The left fin of an unmanned aircraft needs its rudder: one for each aircraft, two a year. Heights are from the tailplane's mid-plane. The hinge is a 2 mm stainless wire leaning 16° aft; fixed fin lies below 20 mm, and from 185 mm up a fixed lug surrounds the wire and reaches 14 mm behind it. The fin's section is 15 to 16 mm thick at the hinge near the servo and runs on for about 60 mm to a 1.4 mm trailing edge. The rudder swings ±20° in a cove with 0.6 mm added to the section's half thickness. On the inner side, 17 mm from the wire and at a height of about 33 mm, a pushrod with a 2 mm bolt drives it. At 36 m/s the air asks for 0.12 N m, and the servo can give 0.18 N m. A loose rudder could flutter.

Play is the main concern. A printed bore is too rough to run on a wire without slack, so only the two end ribs guide it, and they are reamed to 2.03 mm. Between them the bore is 2.3 mm and can't bind. The lower rib is 4 mm thick and the upper one about 6.5 mm.

The rest is a hollow PA12 print with the horn in one piece. The servo's peak is 0.18 / 0.017 = 10.6 N at the rod. The horn is 1.8 mm thick and leans forward by about 45°, so across its length it is only 5.1 mm wide. With a lever of 7.5 mm the rod bends it by 80 N mm in its own plane, which makes 10 MPa. The ball's middle also lies 3.7 mm beside the horn's, which bends it sideways by 27 N mm and adds another 10 MPa. The sum of some 20 MPa is less than half of the 45 MPa or so at which PA12 breaks.

The round nose stays 0.3 mm under the section, so the gap to the cove is 0.9 mm. Above 185 mm the front is cut away round the fixed lug, and only the tail of the section continues to the tip. The cavity ends 11 mm before the trailing edge, which stays solid against knocks. A hole beside the hinge empties the powder.

CAD program (CadQuery, mm):

```python
"""Rudder left, where it sits in the aircraft: x forward, y to the left, z up from the ground; the tailplane's mid-plane is at z = 482."""

import math
import cadquery as cq


def sin(a):
    return math.sin(math.radians(a))


def cos(a):
    return math.cos(math.radians(a))


def between(a, b, share):
    return a + (b - a) * share


def steps(a, b, count):
    return [between(a, b, k / count) for k in range(count + 1)]


PLAY = 0.3  # between printed pieces
EDGE = 1.4
LUG_L = 14
STAB_Z = 482
FIN_Y, FIN_CANT, FIN_RISE = 362, 3.5, 0.05
FIN = [(0, -714, -884, 21), (189, -794, -935, 18)]  # height, leading edge, trailing edge, thickness
RUDDER_HINGE = [(20, -828), (186, -876)]  # height and x at both ends
SPAN, HOLLOW, LUG, SERVO_AT = (21, 225), (25, 178), (185, 230), 50
PLATE, ARM, TIP, EYE, WIRE, LAND = (13.2, 15), 17, 2.4, 2, 2, 3.8
ARM_BOSS, HINGE_REAM = 1, 0.03  # elevators and rudders run on their wires in reamed end ribs


def block(plane, x0, x1, y0, y1, z0, z1):
    return cq.Workplane(plane).transformed(offset=(x0, y0, z0)).box(x1 - x0, y1 - y0, z1 - z0, centered=False)


def half_thickness(x, le, te, thick):
    """A symmetric four-digit aerofoil with a blunt trailing edge."""
    s = min(max((le - x) / (le - te), 0), 1)
    return 5 * thick * (0.2969 * math.sqrt(s) - 0.126 * s - 0.3516 * s ** 2 + 0.2843 * s ** 3 - 0.1036 * s ** 4) + s * EDGE / 2


CHORD_STEPS = [1 - cos(a) for a in steps(0, 90, 12)]


def aerofoil_side(place, le, te, thick, way):
    """place turns (x, thickness) into a point."""
    points = [place(x, way * half_thickness(x, le, te, thick)) for x in (between(le, te, s) for s in CHORD_STEPS)]
    return cq.Edge.makeSpline(points, parameters=list(range(len(points))))


def aerofoil(*station):
    upper, lower = aerofoil_side(*station, 1), aerofoil_side(*station, -1)
    return cq.Wire.assembleEdges([upper, cq.Edge.makeLine(upper.endPoint(), lower.endPoint()), lower])


def fin_station(h):
    a, b = FIN
    le, te, thick = (between(a[i], b[i], (h - a[0]) / (b[0] - a[0])) for i in (1, 2, 3))
    up, out = cq.Vector(0, sin(FIN_CANT), cos(FIN_CANT)), cq.Vector(0, cos(FIN_CANT), -sin(FIN_CANT))
    rise = FIN_RISE if h == FIN[-1][0] else 0
    return lambda x, t: cq.Vector(x, FIN_Y, STAB_Z) + up * (h + (x - te) * rise) + out * t, le, te, thick


def fin_body():
    """The left fin above the tailplane; the tip is rounded off like half a spindle."""
    panel = cq.Solid.makeLoft([aerofoil(*fin_station(row[0])) for row in FIN], True)
    place, le, te, thick = fin_station(FIN[-1][0])
    side = aerofoil_side(place, le, te, thick, 1)
    back, front = place(te, 0), place(le, 0)
    half = cq.Face.makeFromWires(
        cq.Wire.assembleEdges([side, cq.Edge.makeLine(side.endPoint(), back), cq.Edge.makeLine(back, front)])
    )
    tip = cq.Solid.revolve(half, 180, back, front)
    return cq.Workplane(obj=panel).union(cq.Workplane(obj=tip))


def rudder_hinge(h):
    (h0, x0), (h1, x1) = RUDDER_HINGE
    return between(x0, x1, (h - h0) / (h1 - h0))


def hinge_point(s):
    return fin_station(s)[0](rudder_hinge(s), 0)


def hinge_frame(s):
    """On the hinge at station s: x forward, z down along the hinge, y toward the inner side, where the horn is."""
    along = (hinge_point(SPAN[0]) - hinge_point(SPAN[1])).normalized()
    return cq.Plane(origin=hinge_point(s), xDir=cq.Vector(1, 0, 0) - along * along.x, normal=along)


def nose_radius(s):
    return half_thickness(rudder_hinge(s), *fin_station(s)[1:])


def along_hinge(s0, s1, grow, tail):
    """A round nose about the hinge, closed behind by the points that tail gives."""
    outlines = []
    for s in (s0, s1):
        r = nose_radius(s) + grow
        outline = (
            cq.Workplane(hinge_frame(s))
            .polyline([(0, r), *tail(s), (0, -r)])
            .threePointArc((r, 0), (0, r))
            .close()
        )
        outlines.append(outline.val())
    return cq.Workplane(obj=cq.Solid.makeLoft(outlines, True))


def behind_hinge(s0, s1, grow):
    return along_hinge(s0, s1, grow, lambda s: [(0, 30), (-120, 30), (-120, -30), (0, -30)])


def lug_block(grow=0):
    length = (hinge_point(LUG[1]) - hinge_point(LUG[0])).Length
    return block(hinge_frame(LUG[0]), -LUG_L - 5.5 * grow, 40, -40, 40, -length - grow, grow)


def hinge_hole(s0, s1, d, x=0):
    length = (hinge_point(s1) - hinge_point(s0)).Length
    return cq.Workplane(hinge_frame(s1)).moveTo(x, 0).circle(d / 2).extrude(length)


frame = hinge_frame(SERVO_AT)
r, (z0, z1) = nose_radius(SERVO_AT), PLATE


def chord(s):
    return (rudder_hinge(s) - fin_station(s)[2]) * frame.xDir.x


room = along_hinge(*HOLLOW, -PLAY - 1, lambda s: [(11 - chord(s), 0.8), (11 - chord(s), -0.8)]).cut(
    block(frame, -90, 20, -20, 20, z0 - 1, z1 + 1)
)

# the horn
horn = (
    cq.Workplane(frame)
    .workplane(offset=z0)
    .polyline([
        (-ARM, 0),
        (-6, 0),
        (-5, r),
        (TIP * 0.9, ARM - TIP * 0.4),
        (-TIP * 0.8, ARM + TIP * 0.6),
        (-ARM, r / 3),
    ])
    .close()
    .extrude(z1 - z0)
    .moveTo(0, ARM)
    .circle(TIP + 0.5)
    .extrude(z1 - z0)
    .moveTo(0, ARM)
    .circle(LAND / 2)
    .extrude(z1 - z0 + ARM_BOSS)
    .moveTo(0, ARM)
    .circle((EYE + 0.05) / 2)
    .cutBlind(5)
)

ends = SPAN[0] - 1, LUG[0]
result = (
    fin_body()
    .intersect(behind_hinge(*SPAN, -PLAY))
    .cut(lug_block(0.8))
    .cut(room)
    .union(horn)
    .cut(hinge_hole(*HOLLOW, WIRE + PLAY))
    .cut(hinge_hole(*ends, WIRE + HINGE_REAM))
    .cut(hinge_hole(*ends, max(0.55 * r, 4), x=-0.9 * r))  # lets the powder out
)
```
